We need the wall that hangs the drive axle from the chassis, one each side of the nose, 240 a year. Measure from the floor under the axle, x rearward.

The axle's centre is 200 up. Its tube is 60 across, and its flange lies inside the wall with four M12 threads at 52 either way along and 32 up and down. The whole axle is lifted in from below. The wheel hub turns 27 outside the wall's inner face.

Behind, the wall meets a bulkhead at x 220 and a cross tube at x 170 to 220, 150 to 270 up. In front, two hinge plates meet its inner face from x -100 forward, at 140 to 150 and 202 to 212 up. A stabilising foot up to 830 ahead of the axle pushes up with 8 kN.

A sheet cover is held on the wall's upper edge, 448 high at the bulkhead. It must clear the gear case, 184 across round the axle and 136 across round the motor, which lies at x 85, 315 up. It gets wet.

The axle comes up from below, so the wall needs an open slot, and the slot decides its strength. I make it 64 wide, 2 clear of the tube each side, with a full round end about the axle's centre so that there is no sharp corner.

The plate is narrowest from the slot to the sloping front edge, 120 mm, with a bolt hole in between. The foot's moment there is 8 kN x 750 mm = 6.0 kN m. On 10 mm plate that gives 6.0 kN m / 20,000 mm³ = 300 MPa. S355 yields at 355, a margin of only 1.18, where a stabiliser's steelwork wants 1.5. So I make the wall of 15 mm plate, which gives 6.0 kN m / 30,000 mm³ = 200 MPa and a margin of 1.8. S355 also welds well to the bulkhead, tube and hinge plates. The extra 5 goes outward, and fifteen still stays well inside the 27 to the hub. I ask the axle's designer for bolts 5 longer, M12 x 35, and the cover's designer for a sheet 10 wider, with its screw holes 2.5 further out on each side, since their threads stay in the middle of the plate.

The outline is laser-cut, with four 13.5 holes for the axle's bolts. The top runs level at 448, turns through a 165 radius and falls at 57 degrees, well outside the gear case, so one rolled sheet can cover it. Three M5 threads in the edge hold that sheet: two on top and one on the slope.

The model, in CadQuery:

```python
"""Nose side, drawn lying flat: x rearward and y up from the floor under the axle, z through the plate. The transaxle goes up into the slot."""

from math import cos, radians, sin, tan
import cadquery as cq

PITCH = {3: 0.5, 4: 0.7, 5: 0.8, 6: 1, 8: 1.25, 10: 1.5, 12: 1.75, 16: 2, 20: 2.5}
CLEAR = {3: 3.4, 4: 4.5, 5: 5.5, 6: 6.6, 8: 9, 10: 11, 12: 13.5, 16: 17.5}
FLOOR_Z, FLOOR_T = 150, 10
BODY_FRONT = 220
NOSE_T = 15  # at 10 the foot's load would leave a margin of only 1.18 beside the slot
NOSE_TOP = 448
NOSE_R = 165
NOSE_KNEE = -20
NOSE_SLOPE = 57
NOSE_FACE = 265
NOSE_SCREWS_X = (85, 195)
FRONT_D = 400
AXLE_Z = FRONT_D / 2
AXLE_BOLTS = [(x, AXLE_Z + z) for x in (-52, 52) for z in (-32, 32)]


def polar(radius, angle, about=(0, 0)):
    return about[0] + radius * cos(radians(angle)), about[1] + radius * sin(radians(angle))


NOSE_LINE = [(BODY_FRONT - 2, NOSE_TOP), (NOSE_KNEE, NOSE_TOP), polar(NOSE_FACE, 180 + NOSE_SLOPE, (NOSE_KNEE, NOSE_TOP))]
NOSE_SCREW_LOW = polar(NOSE_FACE - 45, 180 + NOSE_SLOPE, NOSE_LINE[1])


def core_of(size):
    """The tap drill."""
    return round(size - PITCH[size] + 0.001, 1)


def tap(size, depth, place, slope=0):
    """The cutter for a blind tapped hole in an edge at that slope, drilled three pitches deeper than the thread."""
    core = core_of(size) / 2
    drilled = depth + 3 * PITCH[size]
    tip = core / tan(radians(59))
    plane = cq.Plane(origin=(*place, NOSE_T / 2), xDir=(*polar(1, slope), 0), normal=(0, 0, 1))
    return (
        cq.Workplane(plane)
        .polyline([(0, 0), (size / 2, 0), (size / 2, -depth), (core, -depth), (core, -drilled), (0, -drilled - tip)])
        .close()
        .revolve(360, (0, 0, 0), (0, 1, 0))
    )


bottom = FLOOR_Z - FLOOR_T
side = (
    cq.Workplane("XY")
    .moveTo(BODY_FRONT, bottom)
    .lineTo(BODY_FRONT, NOSE_TOP)
    .lineTo(*NOSE_LINE[1])
    .lineTo(*NOSE_LINE[2])
    .lineTo(NOSE_LINE[2][0], bottom)
    .lineTo(-32, bottom)
    .lineTo(-32, AXLE_Z)
    .threePointArc((0, AXLE_Z + 32), (32, AXLE_Z))
    .lineTo(32, bottom)
    .close()
    .pushPoints(AXLE_BOLTS)
    .circle(CLEAR[12] / 2)
    .extrude(NOSE_T)
)
side = side.edges("|Z").edges(cq.selectors.NearestToPointSelector((NOSE_KNEE, NOSE_TOP, NOSE_T / 2))).fillet(NOSE_R)
side = side.edges("|Z").edges("<Y").edges("not >X").fillet(5)

for x in NOSE_SCREWS_X:
    side = side.cut(tap(5, 13, (x, NOSE_TOP)))
side = side.cut(tap(5, 13, NOSE_SCREW_LOW, NOSE_SLOPE))

result = side
```
